This hollow shaft takes torque from a clutch in a robot's turret to a chain sprocket outside it. From the sprocket's end: the sprocket's hub fills 0 to 30 mm, with its chain at 16; a 45 mm plain bush, flange first, spans 44 to 74; the clutch's hub lies at 203 to 267.5, a spacer follows to 272, a 6208 bearing (40 mm bore) to 290, then an M40 x 1.5 lock nut 9 mm wide. Both hubs have 45 mm splines of module 1. The shaft goes in through a 47 mm bore beyond the bush. A 30 mm shaft turns inside it, on a bush of 34 mm outside and 14 mm depth at the sprocket's end. At overload it carries 800 N m, 15.1 kN from the chain, 11.6 kN from the inner shaft at 8 mm and 11.9 kN from the worm wheel at 230 mm. Ten a year.

Hollow and slim, with bending at both ends: that calls for 42CrMo4, turned from bar, with hobbed splines.

A hob needs room to run out, so each spline ends in a 40 mm neck. Beside the sprocket a collar of 54 mm stops the hub, and its flank is coned to let the hob pass. At the clutch the 45 mm body itself is the stop; the lock nut clamps hub, spacer and bearing against it. That spline ends 1.5 mm inside the hub, so the nut's force never lands on the shaft's own step.

The bore is 31 mm, opened to 34 for 15 mm at the sprocket's end. The neck beside the clutch is the weakest place: 800 N m on 8,030 mm³ is 100 MPa of shear, and about 830 N m of bending adds 207 MPa. Together they make 270 MPa, which suits this steel when quenched and tempered.

The model, in CadQuery:

```python
"""Elbow shaft, along z. The sprocket's end, from which the brief measures, lies at z = -183, and the lock nut's end at z = 120."""

from math import acos, cos, degrees, pi, radians, sin, tan
import cadquery as cq

WORM_XS = (-68, 47, 162)
HUB_SPAN = (-27, 37.5)
TAKE_UP = 1.5
ELBOW_SPROCKET_W, ELBOW_SPROCKET_X = 30, -168
LOWER_X = -135
PILOT_H = 2
SPLINE_MODULE, SPLINE_PLAY, RUN_OUT, HOB_CONE = 1, 0.03, 10, 8  # involute splines, named by their outside diameter; the relief for the hob, and the cone on a collar behind it
BUSH_30 = (30, 34, 16, 42, 2)


def polar(r, angle):
    return r * cos(radians(angle)), r * sin(radians(angle))


def half_section(start, outer, bore, edge=0.5):
    """Half the section of a turned piece. outer and bore run from start as (diameter, to z), or (diameter, to z, end diameter) for a cone; square edges are broken."""
    def side(steps):
        z, points = start, []
        for d, end, *cone in steps:
            points += [(d / 2, z), ((cone or [d])[0] / 2, end)]
            z = end
        return points

    ring = side(outer) + side(bore)[::-1]
    ring = [cq.Vector(*p) for p, q in zip(ring, ring[1:] + ring[:1]) if p != q]
    points = []
    for a, b, c in zip(ring[-1:] + ring, ring, ring[1:] + ring[:1]):
        u, v = (b - a).normalized(), (c - b).normalized()
        size = min(edge, (b - a).Length / 2.5, (c - b).Length / 2.5)
        points += [b - u * size, b + v * size] if u.cross(v).z > 0.99 else [b]
    return cq.Workplane("XZ").polyline([(p.x, p.y) for p in points]).close()


def half_tooth(module, teeth, backlash, r):
    """The angle from the middle of an involute tooth of 20 degrees to its flank, at that radius."""
    pitch = module * teeth / 2
    base = pitch * cos(radians(20))
    involute = lambda r: tan(acos(base / max(r, base))) - acos(base / max(r, base))
    return degrees((pi * module / 2 - backlash) / (2 * pitch) + involute(pitch) - involute(r))


def gear_outline(workplane, module, teeth, backlash):
    """The first tooth lies on +x."""
    pitch = module * teeth / 2
    tip, root = pitch + module, pitch - 1.25 * module
    middle = (root + tip) / 2
    half = lambda r: half_tooth(module, teeth, backlash, r)
    gear = workplane.moveTo(*polar(root, -half(root)))
    for k in range(teeth):
        a, b = 360 * k / teeth, 360 * (k + 1) / teeth
        gear = (
            gear.threePointArc(polar(middle, a - half(middle)), polar(tip, a - half(tip)))
            .lineTo(*polar(tip, a + half(tip)))
            .threePointArc(polar(middle, a + half(middle)), polar(root, a + half(root)))
            .lineTo(*polar(root, b - half(root)))
        )
    return gear.close()


def spline_teeth(d):
    return round(d / SPLINE_MODULE) - 2


def spline_gaps(d, z0, z1):
    """What the hob takes off a shaft."""
    blank = cq.Workplane("XY", origin=(0, 0, z0)).circle(d / 2 + 1)
    return gear_outline(blank, SPLINE_MODULE, spline_teeth(d), SPLINE_PLAY).extrude(z1 - z0)


def nut_end(d, bearing_end, length):
    """A bearing seat, a relief and the thread of a lock nut."""
    return [(d - 0.02, bearing_end - 3), (d - 3, bearing_end + 1), (d - 0.02, bearing_end + length)]


def hub_seat(d, x):
    """A shaft's length up to the clutch hub at x, the hob's relief, and the blank of its spline."""
    return [(d - 0.02, x + HUB_SPAN[0]), (d - 5, hub_spline(x)[0]), (d - 0.1, hub_spline(x)[1])]


def hub_spline(x):
    return x + HUB_SPAN[0] + RUN_OUT, x + HUB_SPAN[1] - TAKE_UP


def sprocket_spline(x, width):
    """Under a sprocket at x that goes on from the shaft's low end."""
    return x - width / 2, x + width / 2 - RUN_OUT


def sprocket_seat(d, x, width):
    high = sprocket_spline(x, width)[1]
    return [(d - 0.1, high), (d - 5, high + RUN_OUT)]


NUT_X = WORM_XS[1] + 60
ELBOW_SPLINES = [sprocket_spline(ELBOW_SPROCKET_X, ELBOW_SPROCKET_W), hub_spline(WORM_XS[1])]
ELBOW_END = ELBOW_SPROCKET_X - ELBOW_SPROCKET_W / 2
ELBOW_SEAT_STEPS = sprocket_seat(45, ELBOW_SPROCKET_X, ELBOW_SPROCKET_W)


def elbow_shaft_blank():
    start, end = ELBOW_END, NUT_X + 13
    outside = [*ELBOW_SEAT_STEPS, (44.9, start + ELBOW_SPROCKET_W + HOB_CONE, 54), (54, LOWER_X - PILOT_H - 2.3),
               *hub_seat(45, WORM_XS[1]), *nut_end(40, NUT_X, 13)]
    return half_section(start, outside, [(BUSH_30[1], start + 15), (31, end)]).revolve(360, (0, 0), (0, 1))


d = 45

shaft = elbow_shaft_blank()
for span in ELBOW_SPLINES:
    shaft = shaft.cut(spline_gaps(d, *span))

result = shaft
```
